We need a cross-member that carries a video camera on top of an underwater vehicle's frame; 4 are needed a year. It lies across two parallel frame rails of 20 mm slotted profile, whose centrelines are 78 mm to either side of its middle and whose top slots take M5 nuts; it may not reach past their outer faces, 88 mm from the middle. On its top sits the camera's bracket, 22 mm wide, held by two M5 nuts for a 6 mm slot at 20 and 35 mm from the middle, and the camera with its stand weighs about 0.65 kg, stands up to 200 mm high and may hang in any direction in fresh water.

The load is only about 6 N, so the joints decide the shape. The camera bracket comes with nuts for a 6 mm slot, and 20 mm slotted profile in 6063 offers that slot as bought. I saw it to 176 mm, flush with the outer faces of both frame rails.

Two 5.5 mm holes, 78 mm to either side of the middle, take M5 screws down into the frame's nuts. A head that pressed on the slot's thin lips would bend them. Each hole is therefore counterbored 9.2 mm wide and 6 mm deep, down to the slot's floor, so that the screw bears on the profile's core. A small M5 washer, 9 mm wide and 1 mm thick, and a 5 mm head fill that depth and end level with the top; the ordinary washer is 10 mm wide and does not go in.

The ends are tumbled, because hands reach them on deck, and the rail is anodised black against the water.

The model, in build123d:

```python
"""Camera rail. It lies along z from one end at z = 0, so that its middle is at z = 88; its top looks along +y."""

import math
from build123d import *

CLEARANCE = {2.5: 2.9, 3: 3.4, 4: 4.5, 5: 5.5, 8: 9}
RAIL = 20  # slotted profile 20 x 20, slot 6
SLOT, SLOT_LIP, SLOT_INSIDE, SLOT_DEPTH, RAIL_WEB, RAIL_CORE, RAIL_RADIUS = 6, 1.8, 11, 6, 1.5, 4.2, 1.5
CAGE = 176
CAGE_RAIL = (CAGE - RAIL) / 2
RAIL_HEAD_BORE = 9.2  # down to the slot's floor: a through screw bears on the profile's core, not on its lips


def slot_outline():
    """One slot of the profile, in the face that looks along +y."""
    top, lip, floor, web = RAIL / 2, RAIL / 2 - SLOT_LIP, RAIL / 2 - SLOT_DEPTH, RAIL_WEB / math.sqrt(2)
    half = [(SLOT / 2, top), (SLOT / 2, lip), (SLOT_INSIDE / 2, lip), (SLOT_INSIDE / 2, SLOT_INSIDE / 2 + web), (floor - web, floor)]
    return [*half, *[(-x, y) for x, y in reversed(half)]]


def rail_section():
    with BuildSketch() as section:
        RectangleRounded(RAIL, RAIL, RAIL_RADIUS)
        with PolarLocations(0, 4):
            Polygon(*reversed(slot_outline()), align=None, mode=Mode.SUBTRACT)
        Circle(RAIL_CORE / 2, mode=Mode.SUBTRACT)
    return section.sketch


def rail_holes(length, holes):
    """Places on a rail's faces for holes (distance from its middle, 1 from above or -1 from below)."""
    return [Pos(0, side * RAIL / 2, length / 2 + at) * Rot(-90 * side, 0, 0) for at, side in holes]


CAMERA_RAIL_HOLES = [(-CAGE_RAIL, 1), (CAGE_RAIL, 1)]
length = CAGE
holes = CAMERA_RAIL_HOLES

with BuildPart() as rail:
    extrude(rail_section(), length)
    for place in rail_holes(length, holes):
        with Locations(place):
            CounterBoreHole(CLEARANCE[5] / 2, RAIL_HEAD_BORE / 2, SLOT_DEPTH, RAIL)

result = rail.part
```
